A stiff seat for the heel of a wearer's right shoe, at the bottom of a walking exoskeleton's leg. Twenty are needed yearly.

Datum: the foot's middle line, under the ankle axis, on the surface that carries the shoe. Outward, forward and up are positive.

- Flexible plate: flat, 68 mm long, bolts on at 67 mm outward. Three M5 screws at 12, 0 and −12 forward, two 8 mm dowels at ±25, all 5 mm up.
- Shoe: heel up to 85 mm wide, widening forward.
- Instep strap: 50 × 2 mm webbing, anchored on both sides around 51 forward and 24 up, leaning 25° down towards the toes.
- Flexible sole: bonded underneath, 5 mm below the datum. The stiff part ends 88 mm forward.
- Load: 1,200 N upward on the front edge. That is 106 N·m about the ankle and 83 N·m sideways at the plate.
- Indoor floors, knocks and scuffs.

The load enters at the front and leaves through one side, so the floor and the mounting lug must be one piece. Welding would soften 7075, and 20 a year don't pay for a forging die. I mill the tray from a block in five set-ups and anodise it black.

The floor is 5 mm thick and the wall 3 mm. Inside, the heel is 96 mm wide, and the cheeks open to 112 mm at the front. The lug is 20 mm high and runs out along the cheek with 20 mm blends, which spreads the sideways moment. I estimate 210 MPa beside it, still to be tested.

The dowels sit in blind seats and take 106 / 0.05 plus half of 1,200 N, about 2.7 kN. Slots of 52 × 4.7 mm pass the strap, and the cheeks slope down to a 5 mm bar above them. Square edges would chafe the webbing, so those of the slots and the bar are rounded to 1 mm, the slots' inner ones by hand before anodising. The lug's front end is cut back 2 mm from its cheek's slot, which leaves room for the rounding. An 80 × 22 mm window behind the heel and eight grooves under the floor's inner half save mass.

The part in CadQuery (millimetres):

```python
"""Right heel tray. The origin is the brief's datum; outward is -x, forward is -y and up is +z."""

import math
import cadquery as cq

ROD_X = 202
FOOT_X = 112
EDGE = 0.4  # lead-in at the mouth of a reamed hole
PITCH = {2: 0.4, 2.5: 0.45, 3: 0.5, 4: 0.7, 5: 0.8, 6: 1, 8: 1.25, 16: 1.5}  # M16 is fine
SOLE_PIN = (8, 16, 11.5)
PIN_GRIP = 0.01


def polar(r, angle):
    return r * math.cos(math.radians(angle)), r * math.sin(math.radians(angle))


ANKLE_BOSS_X = -17.5
SPACER_T = 1.5
FLEX_T = 4
FLEX_X = ANKLE_BOSS_X - SPACER_T  # outer face of the flexible plate, measured from ROD_X
SOLE_T = 5
HEEL_Y = 24
TRAY_END = -88
HEEL_T, HEEL_IN, HEEL_H, HEEL_FILLET, HEEL_WINDOW = 3, 48, 52, 3, (28, 80, 22)  # window: height, length, width
CHEEK_SLOT, CHEEK_SLOPE, CHEEK_SPLAY = (-51, 24), 25, 4  # slot: y, z; the cheeks open to 112
SOLE_GROOVES, SOLE_GROOVE = [(-18, y) for y in range(-70, 36, 15)], (48, 11, 2.5)  # under the floor's inner half: length, width, depth
LUG_X, LUG_L, LUG_H, LUG_RUN_OUT, LUG_BLEND, LUG_SCREWS, LUG_PINS = ROD_X + FLEX_X - FLEX_T - FOOT_X, 68, 20, (-68, 60), 20, (-12, 0, 12), (-25, 25)
LUG_ROW = LUG_H / 2 - SOLE_T
WEB_BAR = 5
WEB_SLOT = (52, 4.7)
WEB_EDGE = 1  # rounds the edges that would chafe the webbing


def cheek_x(y, r):
    """How far from the foot's middle a cheek lies that runs into the heel's round of radius r."""
    return r / math.cos(math.radians(CHEEK_SPLAY)) + (HEEL_Y - y) * math.tan(math.radians(CHEEK_SPLAY))


def heel(r, low, high, front=TRAY_END):
    """The heel's plan with a round of radius r, extruded between two heights."""
    x, y = polar(r, CHEEK_SPLAY)
    return (
        cq.Workplane("XY", origin=(0, 0, low))
        .moveTo(x, HEEL_Y + y)
        .threePointArc((0, HEEL_Y + r), (-x, HEEL_Y + y))
        .lineTo(-cheek_x(front, r), front)
        .lineTo(cheek_x(front, r), front)
        .close()
        .extrude(high - low)
    )


def cheek_plane():
    """The plane of the cheeks' slots: x runs up the slope, and the origin is the slot's middle."""
    return cq.Workplane(cq.Plane(origin=(0, *CHEEK_SLOT), xDir=(0, *polar(1, CHEEK_SLOPE)), normal=(1, 0, 0)))


def cheek_slope():
    low, high = WEB_SLOT[1] / 2 + WEB_BAR, 60
    return cheek_plane().polyline([(-60, low), (70, low), (70, high), (-60, high)]).close().extrude(LUG_X, both=True)


def cheek_slot():
    return cheek_plane().rect(*WEB_SLOT).extrude(LUG_X, both=True).edges("|X").fillet(2.1)


def slot_surround():
    """What the lug leaves free round its cheek's slot, so that the slot's edge can be rounded."""
    return cheek_plane().rect(WEB_SLOT[0] + 4 * WEB_EDGE, WEB_SLOT[1] + 4 * WEB_EDGE).extrude(LUG_X, both=True)


s = -1


def lug_hole(y, section):
    """Revolves a section of (depth, radius) about a hole's axis, inward from the lug's face."""
    return (
        cq.Workplane("XY", origin=(s * LUG_X, y, LUG_ROW))
        .polyline([(-s * depth, r) for depth, r in section])
        .close()
        .revolve(360, (0, 0), (1, 0))
    )


outside, (front, rear) = HEEL_IN + HEEL_T, LUG_RUN_OUT
lug = [(cheek_x(front, outside - 1), front), (LUG_X, -LUG_L / 2), (LUG_X, LUG_L / 2), (math.sqrt(HEEL_IN ** 2 - (rear - HEEL_Y) ** 2), rear)]

room = heel(HEEL_IN, 0, HEEL_H, 2 * TRAY_END).faces("<Z").edges().fillet(HEEL_FILLET)

base = heel(outside, -SOLE_T, LUG_H - SOLE_T).union(
    cq.Workplane("XY", origin=(0, 0, -SOLE_T)).polyline([(s * x, y) for x, y in lug]).close().extrude(LUG_H)
)
corners = [
    base.edges("|Z").edges(cq.selectors.NearestToPointSelector((s * x, y, LUG_ROW))).val()
    for x, y in (lug[0], lug[-1])
]
tray = (
    base.newObject(corners)
    .fillet(LUG_BLEND)
    .cut(slot_surround())
    .union(heel(outside, -SOLE_T, HEEL_H))  # fills the cheeks again, so that only the lug is cut back
    .cut(room)
    .cut(cheek_slope())
    .cut(cheek_slot())
)

# The long sloping edges are those of the slots and the bars; the slots' round ends follow them
tray = (
    tray.edges("%LINE")
    .filter(lambda e: e.Length() > WEB_SLOT[0] / 2 and 0.1 < abs(e.tangentAt(0).z) < 0.9)
    .fillet(WEB_EDGE)
)

window = cq.Workplane("XZ", origin=(0, HEEL_Y, HEEL_WINDOW[0])).slot2D(*HEEL_WINDOW[1:]).extrude(-outside)
grooves = (
    cq.Workplane("XY", origin=(0, 0, -SOLE_T))
    .pushPoints([(s * x, y) for x, y in SOLE_GROOVES])
    .slot2D(*SOLE_GROOVE[:2])
    .extrude(SOLE_GROOVE[2])
)
tray = tray.cut(window).cut(grooves)

# flexible plate
m, thread = 5, 9.5
r, depth = (m - PITCH[m]) / 2, thread + 2 * PITCH[m]
tip = depth + r * math.tan(math.radians(20))
for y in LUG_SCREWS:
    tray = tray.cut(lug_hole(y, [(0, 0), (0, m / 2), (thread, m / 2), (thread, r), (depth, r), (tip, 0)]))

# dowels
r, depth = (SOLE_PIN[0] - PIN_GRIP) / 2, SOLE_PIN[2] + 0.5
tip = depth + r * math.tan(math.radians(20))
for y in LUG_PINS:
    tray = tray.cut(lug_hole(y, [(0, 0), (0, r + EDGE), (EDGE, r), (depth, r), (tip, 0)]))

result = tray
```
